Under a satellite's belly sits a small antenna. It needs a metal body that holds its connector away from the cover and acts as its ground surface. One a year.

- Mounting face: flat to a radius of 114 mm, on a thin plastic cover. Three M3 threads lie 120 degrees apart at radius 105 mm.
- Connector on the axis: 10 mm barrel, 14 mm long behind its flange, and a nut inside, 16 mm across flats.
- The cable runs straight back from the barrel through a 12 mm hole in the mounting face.
- The radiating element is 38 mm across and needs flat metal round it, at least 60 mm in diameter.
- Free depth below the mounting face: 110 mm, including connector and element.
- Launch vibration, vacuum and sun.

Everything about this body is round, and only one is made, so it is spun from 1.5 mm 5052 sheet over a simple former. Turning it from solid would waste nearly the whole billet.

The flat top is about 71 mm across inside its rounded edge, which gives the element its ground surface and the nut a seat. It stands 54 mm off the cover. The 14 mm barrel fits inside, with about 40 mm left for the cable to run straight. Sides sloping at 41 degrees make the thin shell stiff and spin easily.

The rim reaches a radius of 110 mm, inside the flat face. Its flange is wide enough for M3 heads at radius 105 mm to sit clear of the bend. The centre hole is 10.5 mm, for the connector's barrel.

The part in build123d (millimetres):

```python
"""Antenna dome, drawn upside down: the mounting face is z = 0, and z points down, away from the satellite."""

import math
from build123d import *

CLEARANCE = {2.9: 3.4, 3: 3.4, 4: 4.5, 5: 5.5, 6: 6.6, 8: 9}
FEED_BARREL = (10, 14)
FEED_HOLE_D = FEED_BARREL[0] + 0.5
DOME = [(0, 54), (38, 54), (98, 1.5), (110, 1.5)]
DOME_T, DOME_SCREW_R, DOME_TURN = 1.5, 105, 115
UP = (Align.CENTER, Align.CENTER, Align.MIN)
CUT = Mode.SUBTRACT


def polar(r, angle):
    return r * math.cos(math.radians(angle)), r * math.sin(math.radians(angle))


def ring_of(r, count, start=0, centre=(0, 0)):
    return [(centre[0] + x, centre[1] + y) for x, y in (polar(r, start + k * 360 / count) for k in range(count))]


def over(points, z=0):
    """Screw places on a joint face, with the heads toward +z."""
    return [Pos(x, y, z) for x, y in points]


def outline(points, on=Plane.XY):
    """A polygon; a third number rounds that corner."""
    with BuildSketch(on) as sketch:
        Polygon(*[p[:2] for p in points], align=None)
        for p in points:
            if len(p) > 2 and p[2]:
                fillet(sketch.vertices().sort_by_distance((*p[:2], 0))[0], p[2])
    return sketch.sketch


def folded(line, t, r, on):
    """The section of a sheet whose one face follows the line, with the metal on its left and bends of inside radius r."""
    ways = [(Vector(*b) - Vector(*a)).normalized() for a, b in zip(line, line[1:])]
    face, back = [], []
    for point, before, after in zip(line, [ways[0], *ways], [*ways, ways[-1]]):
        m, n, turn = before.rotate(Axis.Z, 90), after.rotate(Axis.Z, 90), before.cross(after).Z
        radii = (0, 0) if abs(turn) < 1e-9 else (r + t, r) if turn > 0 else (r, r + t)
        face.append((*point, radii[0]))
        back.append((*tuple(Vector(*point) + (m + n) * t / (1 + m.dot(n)))[:2], radii[1]))
    return outline([*face, *reversed(back)], on)


def rounds(places, d, z0, z1, mode=Mode.ADD):
    with Locations(*[place * Pos(0, 0, z0) for place in places]):
        Cylinder(d / 2, z1 - z0, align=UP, mode=mode)


def holes(places, d, z0, z1):
    rounds(places, d, z0, z1, CUT)


def clearance(places, size, grip):
    holes(places, CLEARANCE[size], 0, grip)


def spun(line, t):
    """A spun shell under the (radius, z) line of its outside, which starts on the axis."""
    revolve(folded(line[::-1], t, 3 * t, Plane.XZ), Axis.Z)


DOME_SCREWS = over(ring_of(DOME_SCREW_R, 3, DOME_TURN))

with BuildPart() as dome:
    spun(DOME, DOME_T)
    clearance(DOME_SCREWS, 3, DOME_T)
    holes(over([(0, 0)], DOME[0][1]), FEED_HOLE_D, -DOME_T, 0)

result = dome.part
```
